Inside a ball-shaped robot, one piece has to hold the battery down and carry the electronics. Coordinates are x sideways and y rearward from the middle, z above the floor, in mm. It rests on two flat wheel-well roofs at z 44.8, with pilot holes for 2 mm screws at x ±14.5, y −7.5 and 20.3. Four columns, 7.6 across, rise through it at x ±26, y −6.5 and 17.5. Between the wells, in a 20 mm gap, lies a 50 g cell along y, 18.6 across, with its axis at z 26; a 2 mm foam pad goes on top of it. The main board's underside is at z 52, with 1.7 mm screws at x ±19.2, y −12.8 and 18.5, and its rear edge gets pushed when plugs go in. A heat spreader screws on at x ±26, y 5.5, underside at z 55.5. The robot gets dropped; 200,000 a year.

Three levels have to be tied together: cell, board and spreader. One ABS moulding does it, drawn straight up and down and parted on the deck's underside.

A 1.5 mm deck lies on the well roofs, with 8.2 mm holes that clear the columns. From its middle a trough 17.2 mm wide dips into the gap, down to z 36.7. The cell's top is at 35.3, so the 2 mm foam is squeezed to 1.4 and holds the cell in a drop without a hard contact. The trough also stiffens the deck lengthwise.

Four 3.9 mm posts rise to the board and two of 4.1 mm to the spreader, with cored holes for thread-forming screws, so there are no inserts. Two thin props at x ±13, y 30.5 carry the board's rear edge, 12 mm behind the last screws, when somebody pushes a plug in.

The model, in build123d:

```python
"""Frame."""

import math
from functools import cache
from build123d import *

DRAFT = 0.7
THIN = 1.3
WELL_TOP = 43.5
DECK_Z = WELL_TOP + THIN
COLUMNS = [(s * 26, y) for s in (1, -1) for y in (-6.5, 17.5)]
COLUMN_D = 7.6
FRAME_SCREWS = [(s * 14.5, y) for s in (1, -1) for y in (-7.5, 20.3)]
CELL_D = 18.6
CELL_Z = 26
DECK_T, DECK_X, DECK_FRONT, DECK_REAR, SADDLE_X = 1.5, 32, -16, 33, 8.6
SADDLE_Z = CELL_Z + CELL_D / 2 + 1.4
BOARD_Z = 52
BOARD_T = 1
BOARD_SCREWS, BOARD_PROPS = [(s * 19.2, y) for s in (1, -1) for y in (-12.8, 18.5)], ((13, 30.5), (-13, 30.5))
CHIP_Y = 5.5
CHIP_H = 0.9
PAD_T = 2
PAD_SQUEEZE = 0.4
SPREADER_X = 26
BOARD_TOP = BOARD_Z + BOARD_T
SPREADER_Z = BOARD_TOP + CHIP_H + PAD_T - PAD_SQUEEZE
PILOT = 0.8


def slope(length, angle=DRAFT):
    return length * math.tan(math.radians(angle))


def post(d, z0, z1, at=(0, 0), plane=Plane.XY, draft=DRAFT):
    """A round boss or core pin that is d across at z0 and narrows toward z1."""
    foot = Plane(plane.from_local_coords((*at, z0)), x_dir=plane.x_dir, z_dir=plane.z_dir * math.copysign(1, z1 - z0))
    length = abs(z1 - z0)
    return Solid.make_cone(d / 2, d / 2 - slope(length, draft), length, foot) if draft else Solid.make_cylinder(d / 2, length, foot)


def pilot(screw, z0, z1, at, plane=Plane.XY):
    """The cored hole for a thread-forming screw that enters at z0."""
    return post(screw * PILOT + slope(abs(z1 - z0), 0.6), z0, z1, at, plane, 0.6)


def rounded(corners):
    """A face through corners (x, y, radius)."""
    with BuildSketch() as sketch:
        with BuildLine():
            FilletPolyline(*[c[:2] for c in corners], radius=[c[2] for c in corners], close=True)
        make_face()
    face = sketch.face()
    return face if face.normal_at().Z > 0 else -face


@cache
def make_frame():
    """A deck on the two wheel wells; its saddle holds the cell down, its posts carry the main board and the heat spreader."""
    top = DECK_Z + DECK_T
    with BuildPart() as frame:
        with BuildSketch(Plane.XY.offset(DECK_Z)):
            half = [(DECK_X - 9, DECK_FRONT, 3), (DECK_X, DECK_FRONT + 4, 3), (DECK_X, 23, 3), (DECK_X - 14, DECK_REAR, 3)]
            add(rounded(half + [(-x, y, r) for x, y, r in reversed(half)]))
        extrude(amount=DECK_T, taper=DRAFT)
        for z0, z1, less, mode in ((DECK_Z, SADDLE_Z, 0, Mode.ADD), (top, SADDLE_Z + DECK_T, DECK_T, Mode.SUBTRACT)):
            with BuildSketch(Plane.XY.offset(z0)):
                with Locations((0, (DECK_FRONT + DECK_REAR) / 2)):
                    RectangleRounded(2 * (SADDLE_X - less), DECK_REAR - DECK_FRONT - 5 - 2 * less, 3 - less)
            extrude(amount=z1 - z0, taper=2, mode=mode)
        spreader = [(side * SPREADER_X, CHIP_Y) for side in (1, -1)]
        add([post(3.9, top, BOARD_Z, at) for at in BOARD_SCREWS] + [post(2.2, top, BOARD_Z, at) for at in BOARD_PROPS] + [post(4.1, top, SPREADER_Z, at) for at in spreader])
        add([pilot(1.7, BOARD_Z + 0.1, top - 0.5, at) for at in BOARD_SCREWS], mode=Mode.SUBTRACT)
        add([pilot(1.7, SPREADER_Z + 0.1, SPREADER_Z - 6.5, at) for at in spreader], mode=Mode.SUBTRACT)
        with Locations(*[(*at, top) for at in COLUMNS]):
            Hole(COLUMN_D / 2 + 0.3)
        with Locations(*[(*at, top) for at in FRAME_SCREWS]):
            Hole(1.15)
    return frame.part


result = make_frame()
```
